One double-acting piston drives all the needles of a gripper through a rack on its upper end. Heights are from its underside at the bottom of a 7 mm stroke.
- Cylinder: 21 bore, O-ring of 1.5 cord.
- Gland above: 11 bore for the stem, with a seal between 13 and 15; its top face is at 17.8, and the rack must clear it.
- Rack: 14 long, 5.03 bore, held by an M5 nut 4.7 high.
- Bottom stop: a Ø12.5 shoulder meets the underside. From it a Ø8.65 guide with a seal for a 9 bore reaches up to 12.6.
- Air at 3 to 8 bar: up to 201 N downward, 226 N upward.
- About 3.6 million cycles a year, greased; 1,000 pistons a year.

Disc, stem and stud must run true to each other, so I turn them in one chucking from 7075 and face and bore the underside in a second. Hard anodising protects the sliding faces.

The disc is 4.4 high: a 2 mm ring groove with 1.2 of land on each side. The 10.88 stem ends at 18.2, which holds the rack 0.4 clear of the gland. Its top is ramped at 20° so that it enters the seal without cutting it.

The rack sits on a plain 4.96 stud under an M5 thread, so no seal has to pass over teeth. The greatest downward pull puts 201 / 14.2 = 14 MPa on that thread. Inside, a 9 mm cavity 13.2 deep takes the guide with 0.6 to spare and leaves 0.9 of wall in the stem.

The model, in CadQuery:

```python
"""Piston."""

import math
import cadquery as cq

LEAD_IN = 0.3
DRILL_POINT = 140
PITCH = {2: 0.4, 2.5: 0.45, 3: 0.5, 5: 0.8}  # ISO metric coarse
BORE_D = 21
GROOVE_W = 2
GROOVE_DEPTH = 1.3
PLAY = 0.12  # off each sliding diameter; the anodising takes up 0.05 of it
RAMP, RAMP_ANGLE = 0.3, 20  # ISO 3601-2 lead-in that a seal passes, its edges rounded by tumbling
RAMP_L = RAMP / math.tan(math.radians(RAMP_ANGLE))
DISC_H, STEM_D, STEM_H = 4.4, 11, 18.2
STUD_M, STUD_D, STUD_THREAD, PISTON_L = 5, 4.96, 7, 38
CAVITY_D, CAVITY_H, CAVITY_DRILL = 9, 13.2, 8.5


def point_length(d, angle=DRILL_POINT):
    return d / 2 / math.tan(math.radians(angle / 2))


def half_section(points):
    """A sketch of (radius, height) points, to be revolved about Z."""
    return cq.Workplane("XZ").polyline(points).close()


def ring_groove(bore, height, play=PLAY):
    """The corners of an O-ring groove, going up a shaft that slides in that bore."""
    outer, root = (bore - play) / 2, bore / 2 - GROOVE_DEPTH
    low, high = height - GROOVE_W / 2, height + GROOVE_W / 2
    return [(outer, low), (root, low), (root, high), (outer, high)]


disc, stem, stud, cavity = (BORE_D - PLAY) / 2, (STEM_D - PLAY) / 2, STUD_D / 2, CAVITY_D / 2
thread, start = PISTON_L - STUD_THREAD, 0.7 * PITCH[STUD_M]
section = [
    (cavity + RAMP, 0), (disc - LEAD_IN, 0), (disc, LEAD_IN), *ring_groove(BORE_D, DISC_H / 2), (disc, DISC_H - LEAD_IN),
    (disc - LEAD_IN, DISC_H), (stem, DISC_H), (stem, STEM_H - RAMP_L), (stem - RAMP, STEM_H), (stud, STEM_H), (stud, thread),
    (STUD_M / 2, thread), (STUD_M / 2, PISTON_L - start), (STUD_M / 2 - start, PISTON_L), (0, PISTON_L),
    (0, CAVITY_H + point_length(CAVITY_DRILL)), (CAVITY_DRILL / 2, CAVITY_H), (cavity, CAVITY_H), (cavity, RAMP_L)]
piston = half_section(section).revolve(360, (0, 0, 0), (0, 1, 0))

result = piston
```
